- Needed: 20,000 a year, one for each hand-held gear puller. Turned by spanner, it pushes on a shaft's end and so draws the puller's body back.
- Datum: the body's rear face. The body is 24.5 mm long, tapped M14 × 2, with a relief 15 mm across and 2.5 mm deep at the rear.
- At least 95 mm of travel with the body's thread fully engaged, ending in a firm stop against the rear face.
- Drive: 17 mm open spanner or socket, up to 65 N m.
- Thrust: 44.5 kN, passed on through a separate hard point at the front end. The point has a stem 4.12 mm across its knurl (±0.03) and 9.5 mm long, and a pad 9.5 mm across whose back is a 90° cone. The point must stay in when the screw is wound back.
- Oiled in use, kept in damp vans.

The screw carries 44.5 kN in compression and 65 N m in torsion, so it is 42CrMo4, hardened to about 42 HRC and blackened, which holds the oil.

I cold head it from a 12.7 mm blank and roll the thread, which wastes little steel. A 3 mm plain neck lets the rolling stop short of the collar. The 20 mm collar is the end stop and also keeps the spanner from sliding down. The hexagon is 17 mm across flats and 17 mm long, chamfer included.

The shank is 133 mm. Less 24.5 mm of body and a 2 mm end chamfer, that gives 106 mm of travel.

The front end has a 4 mm socket, a press fit on the knurl, and a 90° countersink opening to 9.5 mm that carries the pad. The socket is 10.5 mm deep, 1 mm more than the stem, so the thrust goes through the cone and not the stem's end. At the socket's 4.8 mm mouth the thread's core has 87 mm² left, which gives 510 MPa.

The part in CadQuery (millimetres):

```python
"""Forcing screw."""

from math import cos, radians, tan
import cadquery as cq

THREAD_D, PITCH = 14, 2  # ISO metric M14, rolled from the end to the neck
SHANK_L, NECK_L, END_D = 133, 3, 10
HEX_AF, HEX_CORNERS, HEX_CHAMFER = 17, 19, 1.5  # for a 17 mm spanner
HEAD_H, HEAD_R = 24, 1
COLLAR_D, COLLAR_H = 20, 4.5
CROWN_D, CROWN_H = 13.5, 2.5
SOCKET_D, SOCKET_L, DRILL_ANGLE = 4, 10.5, 140  # takes the centre point's stem
MOUTH_D, MOUTH_ANGLE = 4.8, 60  # leads the stem in and clears its root
NECK_D = THREAD_D - 0.65 * PITCH  # the blank that the thread is rolled on
END_CHAMFER = (THREAD_D - END_D) / 2
PAD_D = 9.5
SINK_ANGLE = 90  # the pad's back is a cone that beds in a countersink of the screw, so that the thrust does not bend it


def head_outline():
    """Half section of the screw's head, from the neck to the axis, without the flats."""
    return [(NECK_D / 2, -NECK_L), (NECK_D / 2, 0), (COLLAR_D / 2, 0), (COLLAR_D / 2, COLLAR_H - HEAD_R),
            (HEX_CORNERS / 2, COLLAR_H), (HEX_CORNERS / 2, HEAD_H - CROWN_H - HEX_CHAMFER),
            (CROWN_D / 2, HEAD_H - CROWN_H), (CROWN_D / 2, HEAD_H), (0, HEAD_H)]


def sink_depth(d):
    """How far inside the screw's end its countersink, and the pad's back, have this diameter."""
    return (PAD_D - d) / 2 / tan(radians(SINK_ANGLE / 2))


floor, mouth = SOCKET_L - SHANK_L, sink_depth(MOUTH_D) - SHANK_L
shank_outline = [
    (0, floor + SOCKET_D / 2 / tan(radians(DRILL_ANGLE / 2))), (SOCKET_D / 2, floor),
    (SOCKET_D / 2, mouth + (MOUTH_D - SOCKET_D) / 2 / tan(radians(MOUTH_ANGLE / 2))), (MOUTH_D / 2, mouth),
    (PAD_D / 2, -SHANK_L), (END_D / 2, -SHANK_L),
    (THREAD_D / 2, END_CHAMFER - SHANK_L), (THREAD_D / 2, -NECK_L),
]

screw = (
    cq.Workplane("XZ")
    .polyline(head_outline() + shank_outline)
    .close()
    .revolve(360, (0, 0, 0), (0, 1, 0))
)

# every round edge of the head, from the neck's root to the crown
screw = (
    screw.edges("%CIRCLE")
    .filter(lambda e: e.Center().z > -NECK_L / 2)
    .fillet(HEAD_R)
)

flats = (
    cq.Workplane("XY")
    .workplane(offset=COLLAR_H)
    .circle(COLLAR_D)
    .polygon(6, HEX_AF / cos(radians(30)))
    .extrude(HEAD_H)
)

result = screw.cut(flats)
```
